The hood over a robot vacuum's floor roller; it floats with the floor and leads dirt to the bin. Axes: x rear, y right, z up from the floor, from the body's centre.

- Roller: axis at x 26, z 19; sweeps radius 19. Its left cap ends at y = -83. To come out it shifts 5.5 left, then drops.
- Left pivot: at x -14, z 24, in a 4.2 slot from y = -93.6 to -96.8. Swing: 7.5 degrees up, 2 down.
- Chassis opening: x -0.5 to 56, y ±94.5; its upper face, z 13, must catch the head when the robot is lifted.
- Right: gear case against y = 80, with 2.4 holes at (x 30.3, z 43.6) and (46.5, 33.3).
- Rear: bellows end, 76 by 16, at x 49.6, z 28.
- Below: guard at z 5.5. It hooks at y ±60 in front and catches behind at y ±60.2 to 63.2, both above z 8.
- Roller torque: 0.14 N m at a jam.
- 50,000 a year.

A roller that jams on the floor is dragged at its rim with 0.14 / 0.019 = 7.4 N. The pivots stand 24 above the floor and 40 ahead of the roller's axis, so the floor also pushes up with 7.4 × 24 / 40 = 4.4 N. Together that puts only √(7.4² + 4.4²) = 8.6 N on the pivots, so a 2.3 mm PC-ABS arch is ample. It is moulded with the opening down, and slides form the throat and both ends.

The inner radius of 20.5 leaves 1.5 round the roller. The left end wall stands at y = -91.2, 8.2 beyond the roller's cap, which gives room for the 5.5 shift. The right end is open for the gear case, and two columns there hold 8.5 deep screw holes.

At the left end a 2.6 thick arm carries a 4 mm trunnion, 5.5 long. Beyond the roller's end a lug of the same length reaches over the edge of the chassis opening and catches the head after 2 degrees of drop.

The throat gives the bellows a rim nearly 2 wide to bond to. Along the foot, two front lugs and two rear ones, 2.5 high, hold the guard.

The model, in FreeCAD:

```python
"""Brush housing."""

import math
import FreeCAD as App
import Part
from FreeCAD import Vector

SIDES = (-1, 1)  # left, right
DRAFT = 0.6
LEAN = math.tan(math.radians(DRAFT))
WALL = 2.3
FLOOR = 13
PILOT_S = 1.8
ROLLER_X = 26
ROLLER_R = 19
HOOD_R, HOOD_Z, HOOD_Y = 20.5, 5.5, (-93.2, 80)
HEAD_PIVOT = (-14, 24)
HEAD_DROP = 2
REST_W = 12
THROAT_X, THROAT_SIZE, THROAT_Z = 49.6, (76, 16), 28
LATCH_Y = 60
LATCH_W = 10
LUG_Z = 8
CLASP_X = (49.3, 53.3)


def polar(radius, angle, centre=(0, 0)):
    return centre[0] + radius * math.cos(math.radians(angle)), centre[1] + radius * math.sin(math.radians(angle))


HOOD_SCREWS = [polar(25, angle) for angle in (100, 145)]
REST_Z = FLOOR + (ROLLER_X + REST_W / 2 - HEAD_PIVOT[0]) * math.sin(math.radians(HEAD_DROP))  # underside of the lug that the head hangs by

ALONG_X = App.Placement(Vector(0, 0, 0), App.Rotation(Vector(1, 1, 1), 120))  # profiles in y and z; heights are x
ALONG_Y = App.Placement(Vector(0, 0, 0), App.Rotation(Vector(1, 0, 0), 90))  # profiles in x and z; heights are -y


def rect(x0, x1, y0, y1, z, radius=0):
    if not radius:
        return Part.makePolygon([Vector(x0, y0, z), Vector(x1, y0, z), Vector(x1, y1, z), Vector(x0, y1, z), Vector(x0, y0, z)])
    centres = [
        (x1 - radius, y1 - radius),
        (x0 + radius, y1 - radius),
        (x0 + radius, y0 + radius),
        (x1 - radius, y0 + radius),
    ]
    edges = []
    for i, (x, y) in enumerate(centres):
        start = 90 * i
        edges.append(Part.makeCircle(radius, Vector(x, y, z), Vector(0, 0, 1), start, start + 90))
        p = polar(radius, start + 90, (x, y))
        q = polar(radius, start + 90, centres[(i + 1) % 4])
        edges.append(Part.makeLine(Vector(p[0], p[1], z), Vector(q[0], q[1], z)))
    return Part.Wire(edges)


def prism(x0, x1, y0, y1, z0, z1, radius=0, on=None):
    """A rectangle drawn out from height z0 to z1, narrowing by the draft on the way."""
    d = abs(z1 - z0) * LEAN
    start = rect(x0, x1, y0, y1, z0, radius)
    end = rect(x0 + d, x1 - d, y0 + d, y1 - d, z1, radius - d if radius else 0)
    solid = Part.makeLoft([start, end], True, True)
    if on:
        solid.Placement = on
    return solid


def upright(point, y):
    return Vector(point[0], y, point[1])


def hull(a, ra, b, rb, y):
    """Two circles and the tangents between them."""
    way = math.degrees(math.atan2(b[1] - a[1], b[0] - a[0]))
    half = math.degrees(math.acos((ra - rb) / math.dist(a, b)))
    a0, a1, a2 = [upright(polar(ra, angle, a), y) for angle in (way + half, way + 180, way - half)]
    b0, b1, b2 = [upright(polar(rb, angle, b), y) for angle in (way - half, way, way + half)]
    return Part.Face(Part.Wire([
        Part.Arc(a0, a1, a2).toShape(),
        Part.makeLine(a2, b0),
        Part.Arc(b0, b1, b2).toShape(),
        Part.makeLine(b2, a0),
    ]))


def hood_section(radius, y, hub=(ROLLER_X, ROLLER_R), foot=HOOD_Z):
    """An arch over the roller, its legs spreading by the draft."""
    a, b = polar(radius, DRAFT, hub), polar(radius, 180 - DRAFT, hub)
    spread = (a[1] - foot) * LEAN
    start, top, end = upright(a, y), upright(polar(radius, 90, hub), y), upright(b, y)
    foot_b, foot_a = Vector(b[0] - spread, y, foot), Vector(a[0] + spread, y, foot)
    return Part.Face(Part.Wire([
        Part.Arc(start, top, end).toShape(),
        Part.makeLine(end, foot_b),
        Part.makeLine(foot_b, foot_a),
        Part.makeLine(foot_a, start),
    ]))


def hood_room():
    arch = hood_section(HOOD_R, HOOD_Y[1] + 1).extrude(Vector(0, HOOD_Y[0] - HOOD_Y[1] - 1, 0))
    return arch.common(prism(-20, 70, HOOD_Y[0] + 2, HOOD_Y[1] + 9, HOOD_Z, 50))


def hood_end():
    """The slab in which the idle end's arm lies."""
    return prism(-60, 90, HOOD_Y[0] - 40, HOOD_Y[0] + 2.6, -20, 70)


def throat(grow, x0, x1):
    w, h = THROAT_SIZE[0] / 2 + grow, THROAT_SIZE[1] / 2 + grow
    return prism(-w, w, THROAT_Z - h, THROAT_Z + h, x0, x1, 4 + grow, ALONG_X)


outer, (left, right) = HOOD_R + WALL, HOOD_Y
hood = hood_section(outer, right).extrude(Vector(0, left - right, 0))
pads = [throat(0.2, ROLLER_X + 9, THROAT_X)]
for x, z in HOOD_SCREWS:
    pads.append(prism(
        ROLLER_X - x - 2.5, min(ROLLER_X - x + 2.5, ROLLER_X + outer),
        right - 10.1, right,
        ROLLER_R, ROLLER_R + z + 2.4,
    ))

# Lugs for the guard's toes and finger latches
for s in SIDES:
    pads.append(Part.makeBox(outer + 1.3, LATCH_W, LUG_Z - HOOD_Z, Vector(ROLLER_X - outer - 1.3, s * LATCH_Y - LATCH_W / 2, HOOD_Z)))
    pads.append(Part.makeBox(CLASP_X[1] - ROLLER_X, 3, LUG_Z - HOOD_Z, Vector(ROLLER_X, s * (LATCH_Y + 1.7) - 1.5, HOOD_Z)))

# The idle end's arm with its trunnion, and the lug that the head hangs by when the robot is lifted
pads.append(hull(HEAD_PIVOT, 4.5, (8, 25), 8, left).extrude(Vector(0, 4, 0)).common(hood_end()))
pads.append(Part.makeCone(2, 2 - 5.5 * LEAN, 5.5, upright(HEAD_PIVOT, left), Vector(0, -1, 0)))
pads.append(prism(ROLLER_X - REST_W / 2, ROLLER_X + REST_W / 2, REST_Z, REST_Z + 2.5, -left, -left + 5.5, on=ALONG_Y))
hood = hood.fuse(pads).removeSplitter()

hood = hood.cut(hood_room())
hood = hood.cut(throat(-1.8, THROAT_X, ROLLER_X + 4))
for x, z in HOOD_SCREWS:
    hood = hood.cut(Part.makeCylinder(PILOT_S / 2, 8.5, Vector(ROLLER_X - x, right, ROLLER_R + z), Vector(0, -1, 0)))

result = hood.removeSplitter()
Part.show(result)
```
